One end of a robot vacuum's brush turns in a bearing that the owner pulls off to remove hair. Design that bearing.

The brush ends in a PA6 journal, 5.9 mm in diameter at the brush's shoulder. From the shoulder at 0 it tapers to 5.8 mm in diameter at 5.6 mm, and ends at 6 mm. The bearing sits in a plastic housing between two cheeks 16.3 mm apart, under a rib 8.15 mm above the axis. A guard closes the seat 8.1 mm below the axis. Along the axis there is room from 0.2 to 9 mm. The bearing must not turn in its seat.

The brush runs at 1,200 rpm, dry, in dust and hair. About 4 N reaches this end when the brush almost jams. We'll need 200,000 a year.

It runs dry and is handled often, so I choose acetal, which slides well on PA6 and is moulded in one piece without slides.

The outside is a 16 mm square with 2 mm corners. The flat cheeks stop it from turning, with 0.15 mm of play on each side, and it goes in any of four ways round. It is 8.3 mm long, enough to grip.

The bore is 6.1 mm, 0.2 mm over the journal at the shoulder and 0.3 mm at its thin end, and goes right through. The journal fills about 5.2 mm of it: 4 N / (5.9 × 5.2 mm) = 0.13 MPa, at a rubbing speed of 0.37 m/s, which is light duty.

A solid block would sink and pull the bore out of round. So it is hollowed from the outer end to walls of 1.6 mm and a 2 mm web, with a 9.6 mm boss round the bore.

The model, in build123d:

```python
"""Roller end cap. Its outer end is at z = 0, 8.7 mm from the brush's shoulder, and z runs toward the brush."""

import functools
import math
from build123d import *

DEEP_DRAFT = 0.6
END_CAP = 16
END_CAP_X = (-82.5, -74.2)


def outline(*corners):
    """A polygon; a corner's third number is its radius."""
    with BuildSketch(mode=Mode.PRIVATE) as sketch:
        Polygon(*[corner[:2] for corner in corners], align=None)
        for x, y, radius in (corner for corner in corners if len(corner) > 2 and corner[2]):
            fillet(sketch.vertices().sort_by_distance((x, y, 0))[0], radius)
    return sketch.sketch


def rect(x0, x1, y0, y1, radius=0):
    return outline((x0, y0, radius), (x1, y0, radius), (x1, y1, radius), (x0, y1, radius))


def patch(width, height, radius=0, at=(0, 0)):
    return rect(at[0] - width / 2, at[0] + width / 2, at[1] - height / 2, at[1] + height / 2, radius)


def discs(diameter, *places):
    with BuildSketch(mode=Mode.PRIVATE) as sketch:
        with Locations(*[tuple(place[:2]) for place in places or [(0, 0)]]):
            Circle(diameter / 2)
    return sketch.sketch


def prism(sketches, start, end, draft=0, axis="z", mode=Mode.PRIVATE):
    """Extrudes from start to end on an axis, narrowing by the draft. Sketches are in (x, y), (y, z) or (x, z)."""
    plane, sign = {"x": (Plane.YZ, 1), "y": (Plane.XZ, -1), "z": (Plane.XY, 1)}[axis]
    way = plane.z_dir * math.copysign(1, sign * (end - start))
    faces = [plane.offset(sign * start).location * face for sketch in (sketches if isinstance(sketches, list) else [sketches]) for face in sketch.faces()]
    faces = [face if face.normal_at().dot(way) > 0 else -face for face in faces]
    return extrude([Face(face.outer_wire(), face.inner_wires()) if draft else face for face in faces], abs(end - start), way, taper=draft, mode=mode)


pad = functools.partial(prism, mode=Mode.ADD)
pocket = functools.partial(prism, mode=Mode.SUBTRACT)

length = END_CAP_X[1] - END_CAP_X[0]
with BuildPart() as cap:
    pad(patch(END_CAP, END_CAP, 2), 0, length, DEEP_DRAFT)
    pocket(patch(END_CAP - 3.2, END_CAP - 3.2, 1), 0, length - 2, DEEP_DRAFT)
    pad(discs(9.6), length - 2, 0, DEEP_DRAFT)
    pocket(discs(6.1), 0, length)

result = cap.part
```
